A robot's wrist bends in a fork round its servo. One side is driven; this is the other, which only guides. The origin is the wrist's axis in the cheek's inner plane, v toward the hand.
- A 24 × 5 mm ball bearing already sits on its journal, from the inner plane 5 mm outward. The cheek is fitted last, from outside, and must slide over it. It may touch only the outer ring, whose inside is 18.1 mm.
- The hand's crossbar is 42 mm wide and lies from v = 31 to 39. Its end stands 1 mm outside the inner plane, with M3 threads at v = 35, 0 and ±15 mm from the middle.
- Load on the bearing: 100 N radial.
- The wrist swings up to 90° either way.
- Two a year.

The plate has to locate a bearing and a crossbar to each other, and the load is small: 100 N on a 24 × 5 mm seat is 0.8 MPa. I laser the outline from 6.35 mm aluminium and mill the two fits.

The seat is 24.01 mm, a sliding fit, because the cheek goes on over a bearing that is already in place. It is 5 mm deep, cut from the inner face. The 1.35 mm left outside it forms a lip with a 21 mm hole, which can touch the outer ring only.

The outline is a 42 mm round about the axis that runs straight up to the crossbar's full width. That leaves 9 mm of metal round the seat. From v = 31 the inner face steps back 1 mm, so the bar's end drops in and lines up before its three M3 screws are tightened.

The part in FreeCAD (millimetres):

```python
"""Wrist idler cheek. Here z = 0 is the outer face, and the brief's inner plane lies at z = 6.35; v is y."""

import FreeCAD as App
import Part
from FreeCAD import Vector
from math import acos, atan2, cos, hypot, pi, sin


class Small:
    """Faces of the 42 mm servo modules, and what is bolted to them."""
    side = 42


BEARING_D = 24
BEARING_W = 5
BEARING_LIP = 21
BEARING_SEAT = BEARING_D + 0.01
CHEEK_T, CHEEK_STEP = 6.35, 1
WRIST_BRIDGE_AT, WRIST_BRIDGE_T, WRIST_BRIDGE_HOLES = 31, 8, (-15, 0, 15)
CLEAR = {3: 3.4, 4: 4.5, 6: 6.6}


def belt(*circles):
    """The convex face round circles (x, y, r), given anticlockwise."""
    following = circles[1:] + circles[:1]
    angles = [atan2(y1 - y0, x1 - x0) - acos((r0 - r1) / hypot(x1 - x0, y1 - y0))
              for (x0, y0, r0), (x1, y1, r1) in zip(circles, following)]

    def point(circle, a):
        x, y, r = circle
        return Vector(x + r * cos(a), y + r * sin(a), 0)

    edges = []
    for c0, c1, a, b in zip(circles, following, angles, angles[1:] + angles[:1]):
        middle = a + (b - a) % (2 * pi) / 2
        edges.append(Part.LineSegment(point(c0, a), point(c1, a)).toShape())
        edges.append(Part.Arc(point(c1, a), point(c1, middle), point(c1, b)).toShape())
    return Part.Face(Part.Wire(edges))


class WristFork:
    module, offset, start, thick, width, holes, screw = Small, 0, WRIST_BRIDGE_AT, WRIST_BRIDGE_T, Small.side, WRIST_BRIDGE_HOLES, 3


def cheek_outline(f):
    r, top = 2, f.start + f.thick
    left, right = f.offset - f.width / 2 + r, f.offset + f.width / 2 - r
    return belt((0, 0, f.module.side / 2), (right, top - r, r), (left, top - r, r), *([(left, f.start - r, r)] if f.offset else []))


def cheek_holes(f):
    return [(f.offset + y, f.start + f.thick / 2) for y in f.holes]


f = WristFork

cheek = cheek_outline(f).extrude(Vector(0, 0, CHEEK_T))
cheek = cheek.cut(Part.makeBox(3 * f.width, 2 * f.thick, 2 * CHEEK_STEP,
                               Vector(f.offset - 1.5 * f.width, f.start, CHEEK_T - CHEEK_STEP)))
for x, y in cheek_holes(f):
    cheek = cheek.cut(Part.makeCylinder(CLEAR[f.screw] / 2, CHEEK_T + 2, Vector(x, y, -1)))
cheek = cheek.cut(Part.makeCylinder(BEARING_LIP / 2, CHEEK_T + 2, Vector(0, 0, -1)))
cheek = cheek.cut(Part.makeCylinder(BEARING_SEAT / 2, BEARING_W + 1, Vector(0, 0, CHEEK_T - BEARING_W)))

result = cheek
Part.show(result)
```
